- Side wall of a mock press's box-shaped head; it ties the roof to the floor and holds the removable front and back panels.
- The floor and roof plates are each 330 mm wide and 610 mm deep, with 258 mm between them. The wall is welded to both, flush with their side edges.
- Front and back panels are 2 mm thick and must end flush with the plates.
- Panel screws: M4, 15 mm in from the wall's outer face, 104 mm above and below mid-height. Their threads must stay on the wall.
- Load: the roof, the panels and a hand leaning on them.
- Indoors, painted; 100 needed per year.

One bent sheet can be wall and panel frame together. I fold 2 mm DC01 into a shallow channel: a web 258 mm high with a 26 mm return at the front and back.

The channel is 606 mm deep, so a 2 mm panel on each end brings it to the plates' 610. The returns also stiffen the free vertical edges, which a flat sheet wouldn't do.

Two millimetres of steel is too thin for an M4 thread. Each return therefore has two 5.4 mm holes for clinch nuts, 15 mm from the outer face. That spot is clear of the bend and leaves 11 mm to the sheet's edge. All four holes are cut in the flat, before bending. The two bends are alike, so the same piece serves left and right when it's turned round.

The model, in build123d:

```python
"""Head side."""

import math
from collections import namedtuple
from build123d import *

PITCH = {3: 0.5, 4: 0.7, 5: 0.8, 6: 1, 8: 1.25, 10: 1.5, 12: 1.75, 16: 2, 20: 2.5, 32: 1.5}
LEAD_IN = 0.5
PLUG_THREAD = 18
X, Y, Z = Vector(1, 0, 0), Vector(0, 1, 0), Vector(0, 0, 1)
Cut = namedtuple("Cut", "name kind plane spots size top bottom free lead_in", defaults=(0, LEAD_IN))


def facing(way, origin=(0, 0, 0)):
    """The plane through origin that looks along way."""
    return Plane(origin, x_dir=Y if abs(way.X) > 0.99 else (X - way * way.X).normalized(), z_dir=way)


def corners(dx, dy, centre=(0, 0)):
    return [(centre[0] + i * dx / 2, centre[1] + j * dy / 2) for i, j in ((1, 1), (-1, 1), (-1, -1), (1, -1))]


def outline(points):
    """A closed wire through (x, y) corners; a third number rounds that corner."""
    spots, ends = [Vector(p[0], p[1]) for p in points], []
    for k, p in enumerate(points):
        a, b = (spots[k - 1] - spots[k]).normalized(), (spots[(k + 1) % len(spots)] - spots[k]).normalized()
        r, half = p[2] if len(p) > 2 else 0, math.radians(a.get_angle(b)) / 2
        back = r / math.tan(half) if r else 0
        ends.append((spots[k] + a * back, spots[k] + (a + b).normalized() * (r / math.sin(half) - r) if r else None, spots[k] + b * back))
    edges = []
    for (start, middle, end), following in zip(ends, ends[1:] + ends[:1]):
        if middle is not None:
            edges.append(Edge.make_three_point_arc(start, middle, end))
        if (following[0] - end).length > 1e-6:
            edges.append(Edge.make_line(end, following[0]))
    return Wire(edges)


def oblong(length, width, radius=0, centre=(0, 0)):
    return [(x, y, radius) for x, y in corners(length, width, centre)]


def prism(points, z0, z1, plane=Plane.XY):
    return Solid.extrude(plane.offset(z0) * Face(outline(points)), plane.z_dir * (z1 - z0))


def revolved(points, plane=Plane.XY):
    """The solid of a (radius, height) profile about the plane's normal."""
    return plane * Solid.revolve(Plane.XZ * Face(outline(points)), 360, Axis.Z)


def tap_drill(d):
    return round(d - PITCH[d] + 0.001, 1)


def swept(cut):
    """What one machined feature takes away."""
    top, bottom = cut.top, cut.bottom
    if isinstance(cut.size, tuple):
        return [prism(oblong(*cut.size, spot), bottom, top, cut.plane) for spot in cut.spots]
    r = cut.size / 2
    side = [(0, bottom), (r, bottom), (r, top), (0, top)]
    if cut.kind == "seat":
        side = [(0, bottom), (r, bottom), (r, top - cut.lead_in), (r + cut.lead_in, top), (0, top)]
    elif cut.kind == "socket":
        side = [(0, bottom - 0.6 * r), (r, bottom), (r, top - cut.lead_in), (r + cut.lead_in, top), (0, top)]
    elif cut.kind == "groove":
        side = [(r, bottom), (r + 40, bottom), (r + 40, top), (r, top)]
    elif cut.kind == "tap":
        core, floor = tap_drill(cut.size) / 2, bottom - 2 * PITCH[cut.size]
        side = [(0, floor - 0.6 * core), (core, floor), (core, bottom), (r, bottom), (r, top), (0, top)]
    elif cut.kind == "tap port":
        core, end = tap_drill(cut.size) / 2, top - PLUG_THREAD
        side = [(0, bottom - 0.6 * core), (core, bottom), (core, end), (r, end), (r, top), (0, top)]
    return [revolved(side, cut.plane.shift_origin(cut.plane.from_local_coords(spot))) for spot in cut.spots]


def machine(cuts):
    """Cuts the listed features out of the piece that is being built."""
    for cut in cuts:
        add(swept(cut), clean=False, mode=Mode.SUBTRACT)


def fold_section(path, t):
    """The section of a sheet whose middle follows path, bent with an inside radius of one thickness."""
    spots, sides = [Vector(*p) for p in path], ([], [])
    ways = [(b - a).normalized() for a, b in zip(spots, spots[1:])]
    for k, spot in enumerate(spots):
        before, after = ways[max(k - 1, 0)], ways[min(k, len(ways) - 1)]
        mitre, turn = Z.cross(before + after) / (1 + before.dot(after)), before.cross(after).Z
        for hand, side in zip((1, -1), sides):
            p = spot + mitre * hand * t / 2
            side.append((p.X, p.Y, 0 if abs(turn) < 1e-6 else t if turn * hand > 0 else 2 * t))
    return sides[1] + sides[0][::-1]


CLINCH_HOLE = 5.4
Fold = namedtuple("Fold", "path t width cuts")
Housing = namedtuple("Housing", "width front back z0 z1 screws")
HEAD = Housing(330, 140, 750, 1160, 1418, 2)
SHEET_T, RETURN, SCREW_EDGE = 2, 26, 15


def housing_screws(h):
    span = h.z1 - h.z0 - 50
    return [(side * (h.width / 2 - SCREW_EDGE), span * (k / (h.screws - 1) - 0.5)) for side in (-1, 1) for k in range(h.screws)]


def side_nuts(h):
    return [(SCREW_EDGE, z) for _, z in housing_screws(h)[:h.screws]]


def side_fold(h):
    half = (h.back - h.front) / 2 - 1.5 * SHEET_T
    return Fold([(RETURN, -half), (SHEET_T / 2, -half), (SHEET_T / 2, half), (RETURN, half)], SHEET_T, h.z1 - h.z0,
                [Cut("clinch nuts", "drill", facing(way), side_nuts(h), CLINCH_HOLE, half + SHEET_T / 2, half - SHEET_T / 2) for way in (Y, -Y)])


fold = side_fold(HEAD)

with BuildPart() as sheet:
    with BuildSketch(Plane.XY.offset(-fold.width / 2)):
        add(Face(outline(fold_section(fold.path, fold.t))))
    extrude(amount=fold.width, dir=Z)
    if fold.cuts:
        machine(fold.cuts)

result = sheet.part
```
